- Covers the drive and electronics at the front of a driverless pallet stacker, and comes off for service.
- Datum: x backward from the truck's bulkhead is positive, the front is at x = -510; z is up from the floor; sizes in mm.
- Below it a steel skirt ends at z = 318, 810 wide, with 95 mm corner radii.
- Behind it stand side plates, flush at 405 each side. Their front edge runs through rounded corners at (x, z) = (-394, 318), (-372, 470), (-378, 570), (-416, 715), (-386, 806), (-333, 849). The four between the ends have radii of 500, 300, 170 and 110.
- A deck, 874 high, begins at x = -333.
- Held by four ABS blocks cemented inside: two feet, 190 each side of the middle, slide under catches that stand on a steel floor at z = 318, and two tongues, 150 each side, reach under the deck and are screwed down with it.
- Leave a 2 mm gap all round.
- Takes knocks and leaning hands. Coloured, indoors.
- 300 a year, with little money for tooling.

At 810 mm wide and 300 a year, an injection mould would never pay. ABS sheet formed over a raised tool needs one cheap tool, carries its colour through and takes knocks. It can also be cemented to holding blocks.

The tool leaves the part toward the back, so the sides widen that way by 3 degrees and come flush with the side plates at x = -375. The skin is drawn 3 mm thick. The vertical corners start at the skirt's 95 mm radius and tighten to 22 at the top.

A large flat front would drum and flex. It curves gently, and a panel sunk 3.5 mm into it, with rounded edges, stiffens it.

A router then trims the rim. It follows the side plates' curved edge 2 mm away, measured square to it, ends 2 mm above the skirt, and stops 2 mm short of the deck. Where that edge slopes back just below the deck, 2 mm straight forward would leave only 1.3 mm square to it, 0.7 short of the gap asked for, so the rim stands 3.2 mm in front of the edge there.

The part in build123d (millimetres):

```python
"""Hood."""

import functools
import math
from build123d import *

HALF = 405
FRONT, CORNER_R, SKIRT_END, SKIRT_TOP = -510, 95, -394, 318
SEAM_X, SEAM_Z, SEAM_GAP = -333, 849, 2
SIDE_EDGE = [(SKIRT_END, SKIRT_TOP), (-372, 470, 500), (-378, 570, 300), (-416, 715, 170), (-386, 806, 110), (SEAM_X, SEAM_Z)]
COVER_WALL = 3
HOOD_DRAFT = 3
EDGE_R = 22
HOOD_FLUSH_X = -375
HOOD_LINE = [(-511, 295), (-508, 400), (-502, 490), (-500, 580), (-506, 670), (-506, 740), (-490, 797), (-455, 842), (-402, 865), (-340, 873), (-270, 878)]
HOOD_PANEL, PANEL_X, PANEL_DEPTH, PANEL_FLARE, PANEL_R = [(-218, 460, 50), (218, 460, 50), (284, 814, 50), (-284, 814, 50)], -502, 3.5, 2.8, 16


def at_x(x):
    return Plane.YZ.offset(x)


def at_y(y):
    return Plane.XZ.offset(-y)


def edges_of(corners, closed=True):
    """Lines and tangent arcs through corners (u, v) or (u, v, radius)."""
    points, runs, edges = [Vector(c[0], c[1]) for c in corners], [], []
    for k, (p, c) in enumerate(zip(points, corners)):
        if len(c) > 2 and c[2]:
            a, b = (points[k - 1] - p).normalized(), (points[(k + 1) % len(points)] - p).normalized()
            half = math.acos(a.dot(b)) / 2
            runs.append((p + a * (c[2] / math.tan(half)), p + (a + b).normalized() * (c[2] / math.sin(half) - c[2]), p + b * (c[2] / math.tan(half))))
        else:
            runs.append((p,))
    for k, run in enumerate(runs):
        ahead = runs[(k + 1) % len(runs)][0]
        if len(run) == 3:
            edges.append(Edge.make_three_point_arc(*run))
        if (closed or k < len(runs) - 1) and (ahead - run[-1]).length > 1e-6:
            edges.append(Edge.make_line(run[-1], ahead))
    return edges


def sketch(plane, corners):
    face = Face(Wire(edges_of(corners)))
    return plane * (face if face.normal_at().Z > 0 else -face)


def shifted(corners, by, closed=True):
    """The line moved to its left."""
    points, out = [Vector(c[0], c[1]) for c in corners], []
    ways = [(b - a).normalized() for a, b in zip(points, points[1:] + points[:closed])]
    for k, c in enumerate(corners):
        a, b = (ways[k - 1], ways[k]) if closed else (ways[max(k - 1, 0)], ways[min(k, len(ways) - 1)])
        move = Vector(-a.Y - b.Y, a.X + b.X) * (by / (1 + a.dot(b)))
        out.append((c[0] + move.X, c[1] + move.Y, c[2] - by * math.copysign(1, a.cross(b).Z) if len(c) > 2 and c[2] else 0))
    return out


def along_y(corners, y0, y1, mode=Mode.ADD):
    extrude(sketch(at_y(y1), corners), y1 - y0, mode=mode)


def hood_half(x, wall):
    return HALF - wall + (x - HOOD_FLUSH_X) * math.tan(math.radians(HOOD_DRAFT))


@functools.cache
def hood_body(wall):
    """What lies inside the hood's skin, less wall: sections stand square to the front line, and the corners tighten toward the top."""
    line = Edge.make_spline([Vector(x, 0, z) for x, z in HOOD_LINE])
    sections = []
    for k in range(25):
        t = k / 24 if wall else 0.005 + 0.99 * k / 24
        spot, way = line @ t, (line @ min(t + 0.12, 1) - line @ max(t - 0.12, 0)).normalized()
        inward = Vector(way.Z, 0, -way.X)
        r = EDGE_R + (CORNER_R - EDGE_R) * math.cos(t * math.pi / 2) ** 2 - wall
        back = 155 - 60 * t + 2 * wall
        half = lambda depth: hood_half(spot.X + inward.X * depth, wall)
        sections.append(sketch(Plane(spot, x_dir=inward, z_dir=way), [(wall, -half(wall), r), (back, -half(back)), (back, half(back)), (wall, half(wall), r)]))
    rims = [sketch(at_x(PANEL_X + d + 1.14 * wall), shifted(HOOD_PANEL, PANEL_FLARE * d)).outer_wire() for d in (-16, 17)]
    with BuildPart() as p:
        loft(sections)
        add(Solid.make_loft(rims, True) - Pos(PANEL_DEPTH, 0, 0) * p.part, mode=Mode.SUBTRACT)
        fillet(p.faces().sort_by_distance((PANEL_X + PANEL_DEPTH + wall, 0, 620))[0].edges(), PANEL_R + wall)
    return p.part


HOOD_RIM = shifted([(FRONT - 50, SKIRT_TOP), *SIDE_EDGE, (SEAM_X, 900)], SEAM_GAP, False)  # the gap is square to the skirt, the side plates and the deck

with BuildPart() as p:
    add(hood_body(0))
    add(hood_body(COVER_WALL), mode=Mode.SUBTRACT)
    along_y([*HOOD_RIM, (FRONT - 50, 900)], -450, 450, Mode.INTERSECT)

result = p.part
```
